- Job: a fixed tube that leads cables up through the middle of a robot's turning joint and keeps the joint's grease out of them.
- Datum: underside of the base's deck, z up.
- Deck: 24 mm thick, 50 mm bore with a sloped mouth below; four M5 threads on a 66 mm circle. Screw heads of the joint begin 57 mm from the axis.
- A hollow shaft, 52 mm bore, spins round the tube from z = 28 to 110 at up to 1,300 rpm.
- A 50 × 65 × 8 lip seal in the turret sits at z = 123 to 131 and turns ±170° on the tube at up to 240°/s.
- A plastic liner for a 44 mm bore is pressed in from the top before the tube is fitted; its square-edged collar, 49 mm across and 2 mm high, covers the tube's end.
- Grease must not pass between tube and deck.
- Fitted from below. 400 a year.

Seal and liner leave a 3 mm wall, 50 mm outside and 44 inside, so the work is in the two ends and the joint with the deck. I turn the tube from C45 hollow bar. The lip rubs at only 4.2 rad/s × 25 mm = 0.1 m/s, so the steel can stay unhardened, with a film of oil against rust.

A flange 80 mm across and 5 mm thick bolts up under the deck, well inside the ring of screw heads. The tube rises 131 mm from it, to the seal's upper face, and clears the spinning shaft by 1 mm all round. An O-ring of 2 mm cord sits 12 mm above the flange, within the deck's bore. Its groove is 1.5 mm deep, which squeezes the cord by a quarter. The top edge has a 0.5 mm chamfer inside, which guides the liner, and outside a slope 3.5 mm high and 1.75 mm wide, which opens the seal's lip as the tube comes up. A 50 mm lip needs a slope of no more than 30° to the axis that starts at 46.5 mm across. This one stands at 27° and starts there; a plain 1 mm chamfer would stand at 45° and start at 48 mm, and could fold or cut the lip. The slope ends at z = 127.5, and the lip runs about 2 mm below that, on the full 50 mm. The liner's square 49 mm collar would still meet the lip ahead of the slope and could do the same harm, so I ask the liner's designer for a collar of no more than 46.5 mm across, which still covers the tube's end. The model below doesn't include the liner.

CAD program (build123d, mm):

```python
"""Cable tube."""

import math
from typing import NamedTuple
from build123d import *

LEAD_IN, PLAY = 0.5, 0.01  # at the mouth of a fit; what a spigot is under its seat, a side
PITCH = {2.5: 0.45, 3: 0.5, 4: 0.7, 5: 0.8, 6: 1, 8: 1.25, 10: 1.5, 12: 1.75}
CLEARANCE = {2.5: 2.9, 3: 3.4, 4: 4.5, 5: 5.5, 6: 6.6, 8: 9, 10: 11}
COUNTERBORE = {2.5: 5, 3: 6.5, 4: 8, 5: 10, 6: 11, 8: 14.5, 10: 17.5}
DOWN = (Align.CENTER, Align.CENTER, Align.MAX)


def level(z, x=0, y=0):
    return Plane((x, y, z))


def flipped(plane):
    """The same plane, looking the other way."""
    return Plane(plane.origin, plane.x_dir, -plane.z_dir)


def polar(radius, angle, x=0, y=0):
    return x + radius * math.cos(math.radians(angle)), y + radius * math.sin(math.radians(angle))


def ring(diameter, count, start=0):
    return [polar(diameter / 2, start + 360 * k / count) for k in range(count)]


def grid_corners(r0, r1, z0, z1):
    return [(r0, z0), (r1, z0), (r1, z1), (r0, z1)]


def section(points, plane=Plane.XY):
    """Half the section of a round piece about the plane's normal: corners (r, z), or (r, z, fillet)."""
    with BuildSketch(Plane(plane.origin, plane.x_dir, -plane.y_dir)) as sketch:
        Polygon(*[p[:2] for p in points], align=None)
        for r, z, radius in (p for p in points if len(p) > 2):
            fillet(sketch.vertices().sort_by_distance((r, z, 0))[0], radius)
    return sketch.sketch


class Screws(NamedTuple):
    """A set of cap screws. The face is the joint between the two pieces, and looks toward the heads."""
    face: Plane
    points: list
    m: float
    length: float
    grip: float
    kind: str = "ISO4762"

    @property
    def thread(self):
        return math.ceil(self.length - self.grip + 1.5 * PITCH[self.m])

    @property
    def drilled(self):
        return self.thread + math.ceil(2 * PITCH[self.m])

    def seen_from(self, place):
        return self._replace(face=Plane(Location(place).inverse() * self.face.location))

    def seats(self):
        return spots(self.face.offset(self.grip), self.points)


def spots(plane, points):
    return [plane.location * Pos(*point) for point in points]


def bore(plane, d, depth, points=((0, 0),)):
    """Round holes, from the plane down."""
    with Locations(*spots(plane, points)):
        Cylinder(d / 2, depth, align=DOWN, mode=Mode.SUBTRACT)


def clear(screws, sunk=0):
    """Clearance holes, with counterbores over the heads' seats."""
    bore(screws.face.offset(screws.grip), CLEARANCE[screws.m], screws.grip, screws.points)
    if sunk:
        bore(screws.face.offset(screws.grip + sunk), COUNTERBORE[screws.m], sunk, screws.points)


GROOVE_DEPTH = 1.5
GROOVE_W = 2.5
DECK_UNDER = 76
CABLE_TUBE_D, CABLE_TUBE_BORE, CABLE_TUBE_TOP, CABLE_TUBE_FLANGE, CABLE_TUBE_FLANGE_T = 50, 44, 207, 80, 5
CABLE_TUBE_RING_Z = 12
CABLE_TUBE_SLOPE = (1.75, 3.5)  # width and height of the slope at the top, which opens the seal's lip as the tube comes up
CABLE_TUBE_SCREWS = Screws(flipped(level(DECK_UNDER)), ring(66, 4, 45), 5, 16, CABLE_TUBE_FLANGE_T)


def chamfered(points, size=LEAD_IN):
    """A section whose corners marked True are broken."""
    out = []
    for before, corner, after in zip(points[-1:] + points[:-1], points, points[1:] + points[:1]):
        r, z, *broken = corner
        out += [(r + (p[0] - r) * size / math.dist(p[:2], (r, z)), z + (p[1] - z) * size / math.dist(p[:2], (r, z))) for p in (before, after)] if broken else [corner]
    return out


CABLE_TUBE_L = CABLE_TUBE_TOP - DECK_UNDER
CABLE_TUBE_SECTION = chamfered([(CABLE_TUBE_BORE / 2, -CABLE_TUBE_FLANGE_T, True), (CABLE_TUBE_FLANGE / 2, -CABLE_TUBE_FLANGE_T, True), (CABLE_TUBE_FLANGE / 2, 0), (CABLE_TUBE_D / 2 - PLAY, 0),
                                (CABLE_TUBE_D / 2 - PLAY, CABLE_TUBE_L - CABLE_TUBE_SLOPE[1]), (CABLE_TUBE_D / 2 - PLAY - CABLE_TUBE_SLOPE[0], CABLE_TUBE_L),
                                (CABLE_TUBE_BORE / 2 + LEAD_IN, CABLE_TUBE_L), (CABLE_TUBE_BORE / 2, CABLE_TUBE_L - LEAD_IN)], 1)


def ring_groove(plane, d, z):
    """The groove of an O-ring that seals in a bore of d."""
    revolve(section(grid_corners(d / 2 - GROOVE_DEPTH, d / 2 + 1, z - GROOVE_W / 2, z + GROOVE_W / 2), plane), Axis(plane.origin, plane.z_dir), mode=Mode.SUBTRACT)


with BuildPart() as tube:
    revolve(section(CABLE_TUBE_SECTION), Axis.Z)
    ring_groove(Plane.XY, CABLE_TUBE_D, CABLE_TUBE_RING_Z)
    clear(CABLE_TUBE_SCREWS.seen_from(level(DECK_UNDER)))

result = tube.part
```
